This part forms floor, sides and back of a cold chamber in a foamed cabinet. A separate lid closes the top; the front is open. Zero is the cabinet's middle (x), the liner's front edge (y) and its floor (z), in mm.

- Inside: x -560 to 560, y 0 to 540, z 0 to 205. A drawer fills x -560 to 440, a cooling coil the rest.
- M5 screws pass into anchors outside: left wall z 125 and right wall z 72, both at y 70 and 510; right wall z 160 at y 165 and 415; floor x 429 at y 70 and 510.
- Through the back: a 50 mm pipe passage at x 465, z 104, and a 14 mm hose at x 526, z 10.
- A wiring box crosses the right wall's front edge, 11 mm deep, z 52 to 138.
- At x 440 a plastic frame bar laps the floor's front edge by 10 mm.
- Food nearby, melt water, -22 °C. Foam backs all walls.
- 4,000 a year.

Food and melt water call for 304 stainless steel. The foam backs every wall and the screws hold in anchors outside, so the sheet only has to be a clean, tight skin: 0.5 mm is enough.

Floor, left, right and back walls are one laser-cut blank, folded up by 205 mm on the press brake. Leaving the top to the lid keeps the folds simple and the inside open to work in. The two rear corners are welded, because water and foam must not pass there.

Screw holes are 6 mm, which gives M5 screws some play to find their anchors. The hose hole is 15 mm and the pipe passage 50 mm.

The right wall is notched 12 mm deep from z 50 to 140, which leaves 1 to 2 mm round the wiring box. A notch 10.5 mm deep in the floor, just right of x 440, makes room for the frame bar.

The model, in CadQuery:

```python
"""Liner. Here y runs from the cabinet's middle, so the front edge, the brief's zero, lies at y -270."""

import cadquery as cq

T_THIN = 0.5
T_SKIN = 0.8
FACE = -285
LINER_X = 560
LINER_BACK = 270
CAVITY = 205
COVER_X = 440
BREAK_DEEP = 15
LINER_LAP = 10
MOUTH = FACE + BREAK_DEEP
FIX_Y, FIX_PITCH, FRAME_PITCH = 20, 440, 250    # middle and hole pitches of the anchors
FIX, FRAME_FIX = ((FIX_Y - p / 2, FIX_Y + p / 2) for p in (FIX_PITCH, FRAME_PITCH))
SLIDE_Z = 125
FOOT_X = COVER_X - 11
BOX_X = (519, 602)
BOX_Y = (FACE + T_SKIN, FACE + 26)
BOX_Z = (52, 138)
TUBE_PITCH = 24
COLD_X = 501
COLD_Z = 104
FRAME_FIX_Z = 160
PAN_Z = 44
PAN_FALL = 1
PAN_FIX_Z = 72
DRAIN_X = 526
PASSAGE_D = 50
PORT_X = COLD_X - 1.5 * TUBE_PITCH
# the hose comes from a drip pan under the coil, which falls 1 degree to the back; this sets the height of its hole
TILT = cq.Location((0, FIX_Y, PAN_Z), (1, 0, 0), -PAN_FALL) * cq.Location((0, -FIX_Y, 0))


def block(x, y, z):
    size = [b - a for a, b in (x, y, z)]
    return cq.Workplane("XY").box(*size, centered=False).translate((x[0], y[0], z[0]))


def drill(plane, origin, points, d, reach=5):
    return cq.Workplane(plane, origin=origin).pushPoints(points).circle(d / 2).extrude(reach, both=True)


DRAIN_DROP = 30


def drain_point(y):
    return (TILT * cq.Location((DRAIN_X, y, -DRAIN_DROP))).toTuple()[0]


def make_liner():
    x, t = LINER_X + T_THIN, T_THIN
    back, top = LINER_BACK + t, CAVITY - t
    relief, gap = 2.5 * t, t + 0.2

    # Floor folded up into the left and right walls
    sides = (
        block((-x, x), (MOUTH, back - relief), (-t, top))
        .edges("|Y and <Z").fillet(2 * t)
        .cut(
            block((-LINER_X, LINER_X), (MOUTH - 1, back), (0, CAVITY))
            .edges("|Y and <Z").fillet(t)
        )
    )

    # Floor folded up into the back wall
    rear = (
        block((-x + relief, x - relief), (MOUTH, back), (-t, top))
        .edges("|X and <Z and >Y").fillet(2 * t)
        .cut(
            block((-x, x), (MOUTH - 1, LINER_BACK), (0, CAVITY))
            .edges("|X and <Z and >Y").fillet(t)
        )
    )

    # Corners are relieved; the walls reach on to their neighbours for welding
    wall_z = (relief - t, top)
    liner = (
        sides.union(rear)
        .union(block((-x, -LINER_X), (MOUTH, back - gap), wall_z))
        .union(block((LINER_X, x), (MOUTH, back - gap), wall_z))
        .union(block((-x + gap, x - gap), (LINER_BACK, back), wall_z))
    )

    # Fixing holes
    right = [(y, PAN_FIX_Z) for y in FIX] + [(y, FRAME_FIX_Z) for y in FRAME_FIX]
    liner = (
        liner
        .cut(drill("YZ", (-x, 0, 0), [(y, SLIDE_Z) for y in FIX], 6))
        .cut(drill("YZ", (x, 0, 0), right, 6))
        .cut(drill("XY", (0, 0, 0), [(FOOT_X, y) for y in FIX], 6))
    )

    # Pipe passage and drain
    drain_x, _, drain_z = drain_point(LINER_BACK)
    liner = (
        liner
        .cut(drill("XZ", (0, LINER_BACK, 0), [(PORT_X, COLD_Z)], PASSAGE_D))
        .cut(drill("XZ", (0, LINER_BACK, 0), [(drain_x, drain_z)], 15))
    )

    liner = liner.cut(block(BOX_X, (FACE, BOX_Y[1] + 1), (BOX_Z[0] - 2, BOX_Z[1] + 2)))

    # Where the frame bar laps the floor's front edge
    return liner.cut(block((COVER_X + T_THIN, COVER_X + 5), (MOUTH, MOUTH + LINER_LAP + 0.5), (-1, 1)))


result = make_liner()
```
